On a sprayer drone's undercarriage, a level 18 mm brace meets a 20 mm leg that leans 22 degrees, and two facing halves close round both tubes to join them. Seen from outside this half, the brace leaves to the right and the leg leans right as it rises; from the point where the axes cross, the brace's end is 26.8 mm away, its 3.2 mm cross hole is at 48 mm, and the leg has a 3.1 mm hole at the crossing itself. A hard landing pulls up to 200 N along the brace, wet grass and farm chemicals reach the joint, and 800 of this half are used a year.

The half is a shell that opens flat, so it moulds in PA6-GF30 with a plain parting line, and the nylon does not corrode in the wet. Walls round the tubes are 3 mm. The split lies 0.4 mm short of the tubes' middle; two halves leave a 0.8 mm gap, and the screws squeeze the tubes before the plastic meets.

Friction alone should not hold the position. A 3.1 mm peg stands 2.5 mm into the leg's seat, enters the leg's hole and sets height and turn. It also keeps the half in place while the rest is fitted. One clearance hole for M3 at 48 mm lines up with the brace's cross hole, so that a bolt takes the 200 N positively. A second, at 18.5 mm, goes through the web between the two shells and pinches the leg.

The leg's shell is 34 mm long, and the brace is held over about 31 mm. Hexagonal pockets, 5.7 mm across flats, keep nuts from turning or take screw heads.

The model, in CadQuery:

```python
"""Brace tee left."""

import math
import cadquery as cq

CLEAR = {3: 3.4, 4: 4.5, 5: 5.5}  # clearance holes
DRAFT = 1.5  # mouldings and die castings
LOCATE_D = 3.1
LEG_D = 20
SPLAY = 22
SKID_X = 315
SLEEVE_D = 34
SKID_Z = SLEEVE_D / 2
BRACE_AT = 146
BRACE_D = 18
BRACE_GAP = 27
TEE_WALL = 3
TEE_SPLIT = 0.4
BRACE_TEE_H, BRACE_TEE_L, BRACE_BOLTS = 34, 58, (18.5, 48)
PEG_L = 2.5
POCKET_FLATS = 5.7
POCKET_H = 2


def sin(a):
    return math.sin(math.radians(a))


def cos(a):
    return math.cos(math.radians(a))


def on_leg(along, inward=0):
    """x and z of a point along a right leg from its skid, and square to it toward the middle."""
    return SKID_X - along * sin(SPLAY) - inward * cos(SPLAY), SKID_Z + along * cos(SPLAY) - inward * sin(SPLAY)


def revolved(corners):
    """A turned shape from its corners (radius, z)."""
    return cq.Workplane("XZ").polyline(corners).close().revolve(360, (0, 0, 0), (0, 1, 0))


BRACE_X = on_leg(BRACE_AT)[0]
BRACE_L = round(2 * (BRACE_X - BRACE_GAP))


def half_pipe(d, start, end, angle):
    """A round from start to end, lying in the XY plane at an angle to x."""
    return (
        cq.Workplane("YZ")
        .workplane(offset=start)
        .circle(d / 2)
        .extrude(end - start)
        .rotate((0, 0, 0), (0, 0, 1), angle)
    )


TEE_EAR_Z = 4


def peg():
    """Stands into the leg's seat in half of a tee."""
    return revolved([(0, LEG_D / 2 - PEG_L), (LOCATE_D / 2 - 0.2, LEG_D / 2 - PEG_L), (LOCATE_D / 2, LEG_D / 2 - 1), (LOCATE_D / 2 + 0.02, LEG_D / 2 + 0.5), (0, LEG_D / 2 + 0.5)])


def nut_pocket():
    """Holds an M3 nut against turning, or takes a cap screw's head."""
    height = 2 * POCKET_H
    top_flats = POCKET_FLATS + 2 * height * math.tan(math.radians(DRAFT))
    return (
        cq.Workplane("XY")
        .polygon(6, POCKET_FLATS / cos(30))
        .workplane(offset=height)
        .polygon(6, top_flats / cos(30))
        .loft()
        .rotate((0, 0, 0), (0, 0, 1), 30)
    )


BRACE_BOSS_Z = BRACE_D / 2 + TEE_WALL


def brace_tee_seats(hand, past=0.0):
    return [half_pipe(LEG_D, -BRACE_TEE_H / 2 - past, BRACE_TEE_H / 2 + past, 90 + hand * SPLAY), half_pipe(BRACE_D, BRACE_X - BRACE_L / 2 - 0.3, BRACE_TEE_L + past, 90 + hand * 90)]


hand = -1

# a web joins the two shells and takes the pinch screw
web = (
    cq.Workplane("XY", origin=(-hand * BRACE_GAP / 2, 0, TEE_SPLIT))
    .rect(BRACE_GAP, BRACE_D + 2)
    .extrude(TEE_EAR_Z + POCKET_H - TEE_SPLIT, taper=DRAFT)
)
boss = cq.Workplane(
    obj=cq.Solid.makeCone(5.5, 4.8, BRACE_BOSS_Z + POCKET_H, pnt=cq.Vector(-hand * BRACE_BOLTS[1], 0, 0))
)
below = cq.Workplane("XY", origin=(0, 0, TEE_SPLIT)).rect(200, 200).extrude(-50)

tee = (
    half_pipe(LEG_D + 2 * TEE_WALL, -BRACE_TEE_H / 2, BRACE_TEE_H / 2, 90 + hand * SPLAY)
    .union(half_pipe(BRACE_D + 2 * TEE_WALL, BRACE_GAP - 3.5, BRACE_TEE_L, 90 + hand * 90))
    .union(web)
    .union(boss)
    .cut(below)
)
for seat in brace_tee_seats(hand, 10):
    tee = tee.cut(seat)
tee = tee.union(peg())
for x, z in zip(BRACE_BOLTS, (TEE_EAR_Z, BRACE_BOSS_Z)):
    at = (-hand * x, 0, z)
    screw = cq.Workplane("XY", origin=at).circle(CLEAR[3] / 2).extrude(LEG_D / 2, both=True)
    tee = tee.cut(screw).cut(nut_pocket().translate(at))

result = tee
```
